Please design the cover for the ends of the cart's lower body, the same one front and rear. Datum is the middle of the face's lower edge; the body is 800 mm wide and 290 mm high, with both corners cut 50 x 50 mm.

It hangs on two M5 screw heads, 8.5 mm wide and 5 mm high, on collars whose tops are 288.5 mm up, at x = ±240 and 32 mm behind the face. From 50 mm behind the face, side covers overlap it. Between them and the frame there is 1.5 mm, and their rims turn in at 288.5 mm. Shared M5 screws sit 75 mm back, 40 and 250 mm up.

Switches or charging pads behind it fill x = ±65, 89 to 129 mm up, on panels no smaller than 176 x 80 mm. The bumper's M8 screws pass at x = ±194, 36 mm up, and its 12 mm cable outlet at x = 104. The cover must lift off with that cable still in place. 400 a year.

The 1.5 mm beside the frame sets the sheet: 1.5 mm DC01, laser cut, bent and powder coated. Four 45-degree bends follow the cut corners and lead into laps that reach 95 mm back under the side covers.

An 18 mm rim stiffens the top edge. Two tongues on it, with 10 mm holes, drop over the screw heads. To come off, the cover has to rise more than 5 mm, so the laps end 277 mm up, 11.5 mm below the side covers' rims, and don't strike them.

The window is 152 x 66 mm. It leaves at least 11 mm round the switches for fingers, and the panels behind still overlap it on every side. Bumper screws get 9 mm holes. The cable gets a 16 mm slot that is open at the bottom, so the cover lifts away over it. The laps have 6.6 mm holes, because the shared screws only pass through.

Edges that a hand can meet are broken 0.3 mm before bending.

CAD program (FreeCAD, mm):

```python
"""End cover. Its origin is the middle of the face's lower edge; y points into the vehicle."""

import FreeCAD as App
import Part
from FreeCAD import Vector

SIDES = (-1, 1)  # left, right
CLEAR = {3: 3.4, 4: 4.5, 5: 5.5, 6: 6.6, 8: 9, 10: 11, 12: 13.5}  # ISO 273 clearance holes
EDGE_BREAK = 0.3  # on cut edges that a hand meets, where the piece is too large to tumble: routed on flat plates, else brushed at the bench
BODY_W, BODY_L, CORNER = 800, 1060, 50
HALF_W, HALF_L = BODY_W / 2, BODY_L / 2
COVER_T, COVER_Z, LEDGE_Z, RIM = 1.5, 50, 340, 18
COVER_H = LEDGE_Z - COVER_Z
COVER_LAP, LAP_DROP = 95, 10  # the end covers reach in under the side covers, with room to be lifted off their pegs
PEG_X = 240
PEG_Y = 32
TONGUE_W = 24
TONGUE_HOLE = 10
COVER_SCREW_Y, COVER_SCREW_Z = 455, (90, 300)
BUMPER_SCREW_X, BUMPER_SCREW_Z = 194, 86
BUMPER_LEAD_X, BUMPER_LEAD_D = 104, 12  # the safety edge's moulded outlet; its M8 plug passes the same holes
PANEL_W, PANEL_H, PANEL_Z = 152, 66, 159  # the end covers' window


def nose():
    """The four corners of the body's end, from left to right; y counts from the end face."""
    return [(-HALF_W, CORNER), (CORNER - HALF_W, 0), (HALF_W - CORNER, 0), (HALF_W, CORNER)]


def strip(points, t, r, height):
    """Bent sheet, standing on XY: one face runs through the points, the metal lies to their left.
    All bends turn left and have the inside radius r."""
    spots = [Vector(*p) for p in points]
    ways = [(b - a).normalize() for a, b in zip(spots, spots[1:])]
    lefts = [Vector(-way.y, way.x, 0) for way in ways]
    other = [p + (a + b) * (t / (1 + a.dot(b))) for p, a, b in zip(spots, lefts[:1] + lefts, lefts + lefts[-1:])]
    section = Part.Face(Part.makePolygon(spots + other[::-1] + spots[:1]))
    sheet = section.extrude(Vector(0, 0, height))
    for row, radius in ((spots, r + t), (other, r)):
        middles = [p + Vector(0, 0, height / 2) for p in row[1:-1]]
        bends = [e for e in sheet.Edges if any(e.CenterOfMass.distanceToPoint(m) < 0.01 for m in middles)]
        sheet = sheet.makeFillet(radius, bends)
    return sheet


def flange(a, b, inward, t, depth, short=0, tip=0):
    """A square bend of inside radius t and its leg, on the sheet's edge from a to b. The sheet runs out along (b - a) x inward.
    The bend stops short of both ends; the leg's tip is wider than the bend by tip at each end."""
    half, r = (b - a).Length / 2 - short, 2 * t
    root = [Vector(-half, 0, 0), Vector(-half, 0, t), Vector(half, 0, t), Vector(half, 0, 0)]
    bend = Part.Face(Part.makePolygon(root + root[:1])).revolve(Vector(0, 0, r), Vector(1, 0, 0), 90)
    y = r - t
    outline = [Vector(-half, y, r), Vector(-half - tip, y, depth), Vector(half + tip, y, depth), Vector(half, y, r)]
    leg = Part.Face(Part.makePolygon(outline + outline[:1])).extrude(Vector(0, t, 0))
    part = bend.fuse(leg)
    x_dir = a - b
    part.Placement = App.Placement((a + b) * 0.5, App.Rotation(x_dir, inward.cross(x_dir), inward, "ZXY"))
    return part


def tab(width, length, t):
    """A flat tab on XY: its round end is centred on the origin, its straight part runs along -y."""
    half = width / 2
    end = Part.Arc(Vector(half, 0, 0), Vector(0, half, 0), Vector(-half, 0, 0)).toShape()
    sides = Part.makePolygon([Vector(-half, 0, 0), Vector(-half, -length, 0), Vector(half, -length, 0), Vector(half, 0, 0)])
    return Part.Face(Part.Wire([end] + sides.Edges)).extrude(Vector(0, 0, t))


def cut_edges(part, shortest):
    """The square edges along a sheet's outline and windows, without the short ones in its reliefs and corners."""
    edges = []
    for edge in part.Edges:
        if edge.Length > shortest and not edge.isClosed():
            middle = edge.valueAt((edge.FirstParameter + edge.LastParameter) / 2)
            faces = part.ancestorsOfType(edge, Part.Face)
            normals = [face.normalAt(*face.Surface.parameter(middle)) for face in faces]
            if normals[0].dot(normals[-1]) < 0.5:
                edges.append(edge)
    return edges


brushed = True

t, corners = COVER_T, nose()
lap = HALF_W - t
line = [(-lap, COVER_LAP), (-lap, CORNER - t), *corners[1:3], (lap, CORNER - t), (lap, COVER_LAP)]
sheet = strip(line, t, t, COVER_H - 2 * t)

added = []
for a, b in zip(line[1:4], line[2:5]):
    inward = Vector(a[1] - b[1], b[0] - a[0], 0)
    added.append(flange(Vector(*a, COVER_H - 2 * t), Vector(*b, COVER_H - 2 * t), inward, t, RIM, short=3, tip=-5))
for side in SIDES:  # two tongues, by which it hangs on its pegs
    tongue = tab(TONGUE_W, PEG_Y - RIM / 2, t)
    added.append(tongue.translated(Vector(side * PEG_X, PEG_Y, COVER_H - t)))
part = sheet.multiFuse(added).removeSplitter()

window = Part.makeBox(PANEL_W, 3 * t, PANEL_H, Vector(-PANEL_W / 2, -t, PANEL_Z - COVER_Z - PANEL_H / 2))
window = window.makeFillet(3, [e for e in window.Edges if e.BoundBox.YLength > 2 * t])
cuts = [window]
for side in SIDES:
    cuts.append(Part.makeCylinder(TONGUE_HOLE / 2, 3 * t, Vector(side * PEG_X, PEG_Y, COVER_H - 2 * t)))
    cuts.append(Part.makeCylinder(CLEAR[8] / 2, 3 * t, Vector(side * BUMPER_SCREW_X, -t, BUMPER_SCREW_Z - COVER_Z), Vector(0, 1, 0)))
# open below, so that no lead ties the cover
slot = tab(BUMPER_LEAD_D + 4, 2 * (BUMPER_SCREW_Z - COVER_Z), 3 * t).rotated(Vector(0, 0, 0), Vector(1, 0, 0), 90)
cuts.append(slot.translated(Vector(BUMPER_LEAD_X, 2 * t, BUMPER_SCREW_Z - COVER_Z)))
cuts.append(Part.makeBox(BODY_W, COVER_LAP, 2 * LAP_DROP, Vector(-HALF_W, CORNER, COVER_H - 2 * t - LAP_DROP)))
for z in COVER_SCREW_Z:
    cuts.append(Part.makeCylinder(CLEAR[6] / 2, BODY_W, Vector(-HALF_W, HALF_L - COVER_SCREW_Y, z - COVER_Z), Vector(1, 0, 0)))
part = part.cut(cuts)

if brushed:
    part = part.makeChamfer(EDGE_BREAK, cut_edges(part, LAP_DROP + t))

result = part
Part.show(result)
```
